The roof of a small racing quadcopter ties its four posts together and carries a video transmitter, a camera holder and a tail fin. Datum: frame centre, nose toward −x.

- Posts of 5 mm diameter stand below at (±26, ±10) mm; M3 screws enter them from above.
- The transmitter hangs underneath on 2 mm screws at (±10, ±10). Cable ties must be able to secure it and its leads.
- A camera 14 mm wide sits on the centre line at the nose, tilted 45°. Its body dips between the two front screws, and its lead comes from below.
- Propellers of 64.75 mm radius turn about (±67.2, ±67.2), with blades up to the plate's underside. Keep at least 1 mm clear.
- Soft holders sit under the screw heads at nose and tail. The fin's foot begins at x = 13.8 mm.
- A soft antenna socket, 15.2 mm across and tilted 45°, rises behind the tail on the centre line. At the plate's underside it reaches forward to x = 31.8 mm.
- Build 500 a year, for outdoor use, as light as practical.

Four propeller discs leave only a narrow strip, so the plate is about 62 mm long and 28 mm at its widest. I rout it from 2 mm phenolic laminate: it is light, cheap to cut and does not screen the transmitter's aerial.

At the nose two prongs reach the front screws, 14.4 mm apart, giving the camera 0.2 mm each side. That leaves 1.2 mm of laminate inside each screw hole, and 0.9 mm at its lead-in, a thin place accepted for the camera's width. A deeper notch between the prongs passes the lead.

The post holes are 3.2 mm with a lead-in on top. Four 2.2 mm holes sit on the transmitter's pattern, since 2.0 mm would leave its 2 mm screws no play. That still leaves 1.1 mm of laminate to the edge. Two 7 × 1.5 mm slots and two 2.5 mm holes take ties. The round holes, at x = 11.7 mm, end 0.85 mm ahead of the fin's foot; 2 mm further aft, it would cover nearly half of each. The sides draw in between nose and tail to save weight, and the tail is notched to clear the antenna socket. The outline keeps about 1.5 mm from the blades.

The model, in build123d:

```python
"""Top plate."""

from build123d import *

M3_CLEAR = 3.2
LEAD_IN = 0.3
PLATE_T = 2.0
STACK_PITCH = 20.0  # the transmitter's screws, 20 x 20 mm
POST_X, POST_Y = 26.0, 10.0  # a 14 mm camera passes between the heads of the front screws
QUADRANTS = [(-1, -1), (1, -1), (1, 1), (-1, 1)]  # front left, rear left, rear right, front right
STACK_HOLES = [(i * STACK_PITCH / 2, j * STACK_PITCH / 2) for i, j in QUADRANTS]
POST_HOLES = [(i * POST_X, j * POST_Y) for i, j in QUADRANTS]
TOP_HALF_W = 13.6
CAMERA_W = 14.0
PRONG_R = 3.2  # round each front screw
NOSE_X, PRONG_INSIDE_Y = -POST_X - PRONG_R, CAMERA_W / 2 + 0.2  # the camera passes between the prongs
NOSE_NOTCH_X, NOSE_NOTCH_HALF_W = -18.0, 5.5
TAIL_NOTCH_X = 28.0
PRONG = [(-22, TOP_HALF_W, 8), (NOSE_X, POST_Y + PRONG_R - 0.2, PRONG_R), (NOSE_X, PRONG_INSIDE_Y, 2), (-24.5, PRONG_INSIDE_Y, 2)]
TOP_HALF = [(TAIL_NOTCH_X, 0, 2), (32.5, 6, 2), (31.5, 11.5, 2), (24.5, 14.3, 6), (12.5, 13.6, 10), (-2.2, 8.7, 6), (-12.5, TOP_HALF_W, 8),
            *PRONG, (NOSE_NOTCH_X, NOSE_NOTCH_HALF_W - 1, 4.5)]
VTX_HOLE_D = 2.2  # 20 x 20 mm video transmitter, with play for its 2 mm screws
TIE_SLOT_L, TIE_SLOT_W = 7.0, 1.5
TIE_SLOTS = [(-10, -2.8), (-10, 2.8)]
TIE_HOLE_D = 2.5
TIE_HOLES = [(11.7, -3.2), (11.7, 3.2)]  # just ahead of the fin's foot


def mirrored_in_y(half):
    """A whole outline from the corners of its +y half."""
    return half + [(x, -y, r) for x, y, r in reversed(half) if y]


def outline(corners):
    """A polygon with each corner rounded to its own radius."""
    with BuildSketch(mode=Mode.PRIVATE) as sketch:
        Polygon(*[(x, y) for x, y, _ in corners], align=None)
        for x, y, radius in corners:
            if radius:
                fillet(sketch.vertices().sort_by_distance((x, y, 0))[0], radius)
    return sketch.sketch


with BuildPart() as plate:
    with BuildSketch():
        add(outline(mirrored_in_y(TOP_HALF)))
        with Locations(*TIE_SLOTS):
            SlotOverall(TIE_SLOT_L, TIE_SLOT_W, mode=Mode.SUBTRACT)
    extrude(amount=PLATE_T)
    with Locations(Plane.XY.offset(PLATE_T)):
        with Locations(*POST_HOLES):
            CounterSinkHole(M3_CLEAR / 2, M3_CLEAR / 2 + LEAD_IN, counter_sink_angle=90)
        with Locations(*STACK_HOLES):
            Hole(VTX_HOLE_D / 2)
        with Locations(*TIE_HOLES):
            Hole(TIE_HOLE_D / 2)

result = plate.part
```
